The upper body of a mechanical figure turns at the waist. This part joins the waist's spindle to everything above it: about 2.6 kg, with up to 3 N m of turning torque when the waist meets its stop.

Positions are from the spindle's axis, x across and y to the rear.

- Below: a spindle flange 35 mm across, tapped M3 at x ±8, y ±10. Its 9 mm bore carries a moving cable harness, which must not chafe.
- Above: an upright 6 mm plate, the figure's spine, stands across the middle on y = 0. It is tapped M3 in its foot at x ±15. Between these the foot has an arch over the spindle's axis, 12 mm wide and 16 mm high, which lets the harness out.
- Above: a cable junction block with two M3 screws at x ±21, y −29.
- Around: an oval belt moulding with an opening 100.6 × 76.6 mm and two M3 screws at x ±42, y 0.
- The spine is fitted first. The assembly is then screwed to the spindle from above.

Three a year, in a case that can be damp.

Everything to be joined is flat, so a 4 mm plate of 6061-T6 is enough. It is laser-cut and drilled in a jig, and stays bare, as 6061 resists damp air. The outline is a slot shape of 100 × 76 mm, which locates the belt with 0.3 mm of play all round.

The spine's two screws come from below at x ±15, where their heads lie partly over the 35 mm flange. They are countersunk, or the plate would not sit flat. Four 3.4 mm holes take the spindle's screws from above, and at y ±10 their heads clear the 6 mm spine. At 12.8 mm radius they share 3 N m as 3,000 / (4 × 12.8) = 59 N each, which their grip holds.

The belt and the junction block screw into M3 threads in the plate itself. The centre hole is 12 mm, larger than the spindle's bore, to leave room for a plastic bush that keeps the harness off the metal edge.

The model, in OpenSCAD:

```openscad
// Turntable.

$fn = 192;

SIDES = [-1, 1];  // the viewer's left and right
CLEAR = 3.4;  // M3
SINK = 6.72;  // ISO 10642 heads
EAR = 6;  // from a unit's end to its fixing screw
TURNTABLE_T = 4;
TURNTABLE_SCREWS = [for (s = SIDES, t = SIDES) [s * 8, t * 10]];
SPINE_SCREW_X = 15;
BELT_SCREW_X = 42;
JUNCTION = [[0, -29], [12, 30, 18]];
LINER_D = 12;
JUNCTION_SCREWS = [for (s = SIDES) [s * (JUNCTION[1][1] / 2 + EAR), JUNCTION[0][1]]];
eps = 0.01;

module slot_overall(length, width) {
    hull()
        for (s = SIDES)
            translate([s * (length - width) / 2, 0])
                circle(d = width);
}

module flat_holes(points, d) {
    for (p = points)
        translate(p)
            circle(d = d);
}

// A clearance hole for an ISO 10642 screw.
module countersink(points, depth) {
    r = CLEAR / 2;
    rim = SINK / 2;
    for (p = points)
        translate(p)
            rotate_extrude()
                polygon([
                    [0, -eps], [rim + eps, -eps], [r, rim - r],
                    [r, depth + eps], [0, depth + eps]
                ]);
}

difference() {
    linear_extrude(TURNTABLE_T)
        difference() {
            slot_overall(100, 76);
            flat_holes([[0, 0]], LINER_D);
            flat_holes(TURNTABLE_SCREWS, CLEAR);
            flat_holes(concat([for (s = SIDES) [s * BELT_SCREW_X, 0]], JUNCTION_SCREWS), 3);
        }
    countersink([for (s = SIDES) [s * SPINE_SCREW_X, 0, 0]], TURNTABLE_T);
}
```
